Substation busbars must bolt to the upright stems of a transformer's 400 V bushings. This terminal joins one stem to one bar. Heights are from the tank cover's top face.
- Stem: copper, M20 x 2.5, ending at 147 mm. A nut on it reaches up to 106 mm.
- Busbar: upright, with four 13.5 mm holes on 40 x 40 mm, centred over the stem at 205 mm. The bar's end reaches 40 mm from that centre on each side.
- The terminal must face the bar exactly, wherever the stem's thread happens to start, and then stay put.
- Current: 722 A continuous, 18 kA for 2 s.
- Stems stand 149 mm apart, with at least 60 mm of air between neighbouring terminals.
- Outdoors, with rain, inspected once a year by eye.
- 1800 a year.

The terminal is a threaded barrel under a flat palm. At 1800 a year a permanent mould pays, so it is gravity die cast in brass with 2° of draft. Palm, pinch lug and foot are then milled, and the whole is tinned for contact.

**Barrel.** It is 35 mm across and 50 mm high, with 40 mm of M20 thread. Its foot stands 4 mm above the nut, so 37 mm of stem go in and the barrel can be turned to face the bar. A 2 mm slit and two M10 bolts through a 16 mm lug then close the thread on the stem. This fixes the angle and presses the contact.

**Palm.** It is 74 mm wide and 10 mm thick, with 10 mm of metal outside the holes. Neighbouring palms stand 75 mm apart. The flat starts 1 mm below the bar's edge, so the bar clears the barrel.

**Current.** The narrowest place, where the palm meets the barrel, has 33 x 10 = 330 mm², or 2.2 A/mm². The dead short is to be tested.

The part in build123d (millimetres):

```python
"""Flag. A slit barrel, screwed on the M20 stem and pinched by two bolts, under a palm with the holes of a bar end 80.

z = 0 is the barrel's foot, 110 mm above the tank cover's top face.
"""

from collections import namedtuple
from math import copysign, radians, tan
from build123d import *

SIDES = (-1, 1)
CLEAR = {5: 5.5, 8: 9, 10: 12, 12: 13.5, 16: 17.5, 20: 21}
EDGE = 0.5
Thread = namedtuple("Thread", "male d pitch root tip relief", defaults=[False])
FEMALE = False
UNDERCUT, INNER_UNDERCUT, UNDERCUT_W = {0.7: 0.55, 1: 0.8, 1.5: 1.15, 1.75: 1.3, 2: 1.5, 2.5: 1.8}, 0.25, {1: 2, 1.5: 4, 2: 4}
LV = dict(stem=20, pitch=2.5, hole=45, shed=44, waist=28, cap=23.5, rim=40, top=58, cap_top=83, stem_top=147, gasket=58, flats=36)
FLAG_BARREL_D = 35
FLAG_BARREL_H = 50
FLAG_W, FLAG_T, FLAG_PALM, FLAG_FACE_Z, FLAG_HOLES_Z, FLAG_HOLES = 74, 10, (58, 132), 54, 95, 40
PINCH_Y, PINCH_Z, PINCH_W, PINCH_EDGE, PINCH_HOLE, PINCH_ROOT_Y, SLIT_W, SLIT_Y = -27, (12, 37), 16, 12, 11, -16.5, 2, -7
FLAG_THREAD, FLAG_BORE_DEPTH, CAST_STOCK, FOOT_STOCK, CAST_DRAFT = Thread(FEMALE, LV["stem"], LV["pitch"], 40, 0), 45, 1, 3.5, 2


def outline(points, plane=Plane.XZ):
    """A closed outline through (u, v) points; a third number rounds that corner."""
    with BuildSketch(plane) as sketch:
        with BuildLine():
            Polyline(*[p[:2] for p in points], close=True)
        make_face()
        for u, v, radius in [p for p in points if len(p) == 3]:
            fillet(sketch.vertices().sort_by_distance((u, v, 0))[0], radius)
    return sketch.sketch


def mirrored(half):
    """The points of a symmetric outline, from those of its right half."""
    return [*half, *[(-u, *rest) for u, *rest in reversed(half) if u]]


def full_turns_from(thread):
    return thread.root + copysign(UNDERCUT_W[thread.pitch], thread.tip - thread.root) if thread.relief else thread.root


def threaded(thread):
    """Outline points of a thread from its root to its tip: relief groove or run-out, crest, lead-in."""
    male, d, pitch, root, tip, relief = thread
    r, way = d / 2, copysign(1, tip - root)
    lead, groove = (-UNDERCUT[pitch], -UNDERCUT[pitch]) if male else (EDGE, INNER_UNDERCUT)
    edge = full_turns_from(thread)
    start = [(r + groove, root), (r + groove, edge), (r, edge)] if relief else [(r, root)]
    return [*start, (r, tip - way * abs(lead)), (r + lead, tip)]


def core_r(thread):
    """The radius of the hole that an inside thread is cut in."""
    return (thread.d - thread.pitch) / 2


def flag_casting():
    """Barrel, palm and pinch lug, drafted from the parting at y = 0, with stock on the faces that are milled."""
    r, (low, high), neck, foot = FLAG_BARREL_D / 2, FLAG_PALM, FLAG_BARREL_D / 2 - 1, CAST_STOCK - FOOT_STOCK
    cheek, tip, top = PINCH_W / 2 + 1.2 * CAST_STOCK, PINCH_Y - PINCH_EDGE, FLAG_BARREL_H - 1
    lean, face = -tip * tan(radians(CAST_DRAFT)), FLAG_T / 2 + CAST_STOCK
    with BuildPart() as lug:
        with BuildSketch() as section:
            Circle(r)
            Polygon(*mirrored([(cheek, tip), (cheek + lean, 0)]), align=None)
            fillet(section.vertices().group_by(Axis.Y)[1], 2)
        extrude(amount=top, both=True)
        extrude(outline([(0, foot), (0, top), (tip, top - lean), (tip, foot + lean)], Plane.YZ), r, both=True, mode=Mode.INTERSECT)
    with BuildPart() as part:
        revolve(outline([(0, -FOOT_STOCK), (r, foot), (r, FLAG_BARREL_H), (r - 3, low), (0, low)]), Axis.Z)
        extrude(outline(mirrored([(r + 1, -FOOT_STOCK), (r + 1, FLAG_BARREL_H), (face, low - 4, 4), (face, low)]), Plane.YZ), FLAG_W, both=True, mode=Mode.INTERSECT)
        extrude(outline(mirrored([(neck, FLAG_BARREL_H - 4), (neck, low, 3), (FLAG_W / 2, low, 4), (FLAG_W / 2, high, 4)])), face, both=True, taper=CAST_DRAFT)
        add(lug.part)
    return part.part


casting, (low, high), bore = flag_casting(), FLAG_PALM, core_r(FLAG_THREAD)
with BuildPart() as part:
    add(casting)
    split(bisect_by=Plane.XY)
    for side, outer in zip(SIDES, (Align.MAX, Align.MIN)):
        with Locations((0, side * FLAG_T / 2, FLAG_FACE_Z)):
            Box(2 * FLAG_W, FLAG_T, high, align=(Align.CENTER, outer, Align.MIN), mode=Mode.SUBTRACT)
        with Locations((side * PINCH_W / 2, PINCH_ROOT_Y)):
            Box(PINCH_W, FLAG_W, low, align=(outer, Align.MAX, Align.MIN), mode=Mode.SUBTRACT)
    revolve(outline([(0, FLAG_BORE_DEPTH + bore * tan(radians(20))), (bore, FLAG_BORE_DEPTH),
                     (bore, FLAG_THREAD.root), *threaded(FLAG_THREAD), (0, 0)]), Axis.Z, mode=Mode.SUBTRACT)
    with Locations((0, SLIT_Y)):
        Box(SLIT_W, FLAG_W, low, align=(Align.CENTER, Align.MAX, Align.MIN), mode=Mode.SUBTRACT)
    with Locations(Plane.YZ), Locations(*[(PINCH_Y, z) for z in PINCH_Z]):
        Hole(PINCH_HOLE / 2)
    with Locations(Plane.XZ), Locations((0, FLAG_HOLES_Z)), GridLocations(FLAG_HOLES, FLAG_HOLES, 2, 2):
        Hole(CLEAR[12] / 2)

result = part.part
```
